- Job: hold both ends of a therapist's pull loop on an upright of a rehab machine.
- The ends lie on each other, each 50 mm wide and 2 mm thick, on a metal strip 5 mm thick and 40 mm wide. They run at 36° to its length.
- The strip has two M4 threads, 14 mm either side of the webbing's middle and 12 mm from its cut end. The webbing is punched to match.
- Pull: 150 N in line with the webbing, sometimes jerked.
- Hands and sleeves pass close by, so nothing may stand proud or catch.
- Indoor use, wiped with disinfectant.

This is the piece that goes on top of the webbing. 150 a year are needed.

Screws with washers would pull at two punched holes, and the webbing would tear there first. A strip across both screws presses on nearly the whole width, so friction shares the load with the holes.

It is 46 mm long, 2 mm short of the webbing's edge at each end, so no metal corner sticks out. As the webbing runs aslant, two corners reach 2 mm past the upright's edge, but they still lie on webbing. At 16 mm wide it leaves 3.5 mm beside the screw heads and ends 4 mm before the webbing's cut end. Corners are rounded to 3 mm.

The heads are countersunk to lie flush. An M4 head is 2.5 mm deep, which makes 3 mm the sensible thickness. With 4 mm of webbing and the 5 mm upright below, a 12 mm screw would end just level with the back, and come out there as the webbing is squeezed. A 10 mm screw stays inside and still has 3 mm of thread, about four turns.

Laser cut from 5052-H32, countersunk and anodised, it stands up to wiping. Left square, its edges would chafe the webbing and scratch hands, so before anodising they are chamfered by 0.5 mm all round, top and bottom.

The part in FreeCAD (millimetres):

```python
"""Loop clamp. The origin lies on the webbing, midway between the screws and 12 mm from the cut end; x runs along the webbing, y across it, z away from the upright."""

import FreeCAD as App
import Part
from FreeCAD import Vector

PULL_CLAMP = (16, 46, 3)
CLEARANCE = {2: 2.4, 2.5: 2.9, 3: 3.4, 4: 4.5, 5: 5.5, 6: 6.6, 8: 9}
UP = Vector(0, 0, 1)


def both(offset, about=0):
    return about - offset, about + offset


PULL_SCREW_YS = both(14)


def holes(shape, places, diameter, depth):
    return shape.cut([Part.makeCylinder(diameter / 2, depth, p - UP * depth, UP) for p in places])


def clear(shape, places, size, depth):
    return holes(shape, places, CLEARANCE[size], depth)


def countersunk(shape, places, size, depth):
    """For ISO 10642 heads."""
    shape = clear(shape, places, size, depth)
    height = 0.62 * size
    return shape.cut([Part.makeCone(size / 2, 1.12 * size, height, p - UP * height, UP) for p in places])


size = PULL_CLAMP
screw = 4
ys = PULL_SCREW_YS
edge = 0.5  # chamfer that spares webbing and hands

clamp = Part.makeBox(*size, Vector(-size[0] / 2, -size[1] / 2, 0))
# upright corner edges
clamp = clamp.makeFillet(3, [e for e in clamp.Edges if abs(e.CenterOfMass.z - size[2] / 2) < 0.01])
# outlines of the bottom and top faces
clamp = clamp.makeChamfer(edge, [e for e in clamp.Edges if abs(e.CenterOfMass.z - size[2] / 2) > 1])
clamp = countersunk(clamp, [Vector(0, y, size[2]) for y in ys], screw, size[2])

result = clamp
Part.show(result)
```
